- Wheel at the front of a rubber track on a slope mower. It turns the track round and meets stumps and kerbs first.
- Axle: 104 mm above the ground. The track's inner face runs 26 mm above the ground.
- Track: guide lugs in two rows, 30 mm apart and 32 mm high. Between them are drive pockets 16 mm wide; the rest of the strip is unbroken.
- Bearings: two sealed 6204 (20 × 47 × 14), 8 mm apart, centred on the track. Their inner rings stand still.
- Room: between beam flanges 88 mm apart, and through a 36 mm wide slot in a plate 40 mm above the axle.
- Load: up to 2,270 N when the machine drives against an obstacle on this wheel alone, plus shock.
- The machine tips backwards first, so weight here is welcome.
- Mud, water and grit; 800 a year.

Axle height less track thickness gives the radius: 104 − 26 = 78 mm. The rim is 28 mm wide, which leaves 1 mm to each row of lugs and puts 5 mm of tread, inside its 1 mm chamfer, on the unbroken land at each side of the pockets.

Extra weight is useful here and shocks are certain, so I choose cast iron with a solid web 20 mm thick. A web of 6 mm would save about 1.3 kg, which isn't wanted at this end.

The wheel is sand-cast, parted at mid-width with at least 2° draft, then turned. Two radii, 4 mm at the hub and 3 mm at the rim, ease the corners of the web.

The hub is 48 mm wide and about 62 mm across. Each bearing is pressed in from its own side against an 8 mm shoulder, which sets their distance. The shoulder's bore is 41 mm, so it touches only the outer rings. The hub runs 6 mm past each bearing and shelters it.

The part in CadQuery (millimetres):

```python
"""Front idler. The axle runs along z; z = 0 is the middle of the track's width."""

import math
import cadquery as cq

IDLER_R = 78
RIM_W = 28
RIM_T = 8
FRONT_WEB_T = 20  # the front idlers take the blows of stumps and kerbs
WHEEL_HUB_D, WHEEL_HUB_W, WHEEL_LIP_D = 62, 48, 41
B6204 = (20, 47, 14)
BEARING_GAP = 8  # the shoulder between the outer rings, and the spacer between the inner ones
SEAT_TIGHT = 0.02
DRAFT = 2


def wheel_section(r, web):
    """Half the section of a cast wheel on one side of its parting, from the hub's face to the rim's."""
    lean, hub, rim = math.tan(math.radians(DRAFT)), WHEEL_HUB_W / 2, RIM_W / 2
    return [
        (WHEEL_HUB_D / 2 - lean * hub, hub),
        (WHEEL_HUB_D / 2, web / 2),
        (r - RIM_T - 1, web / 2),
        (r - RIM_T - 1 + (rim - web / 2) / 6, rim),
    ]


r = IDLER_R
web = FRONT_WEB_T

seat, hub = (B6204[1] - SEAT_TIGHT) / 2, WHEEL_HUB_W / 2
half = [
    (WHEEL_LIP_D / 2, BEARING_GAP / 2),
    (seat, BEARING_GAP / 2),
    (seat, hub - 1),
    (seat + 1, hub),
    *wheel_section(r, web),
    (r - 1, RIM_W / 2),
    (r, RIM_W / 2 - 1),
]
disc = (
    cq.Workplane("XZ")
    .polyline(half + [(x, -z) for x, z in half[::-1]])
    .close()
    .revolve(360, (0, 0, 0), (0, 1, 0))
)

# the web's roots, at the hub and at the rim
disc = disc.edges("%CIRCLE").filter(lambda e: abs(e.radius() - WHEEL_HUB_D / 2) < 0.01).fillet(4)
disc = disc.edges("%CIRCLE").filter(lambda e: abs(e.radius() - (r - RIM_T - 1)) < 0.01).fillet(3)

result = disc
```
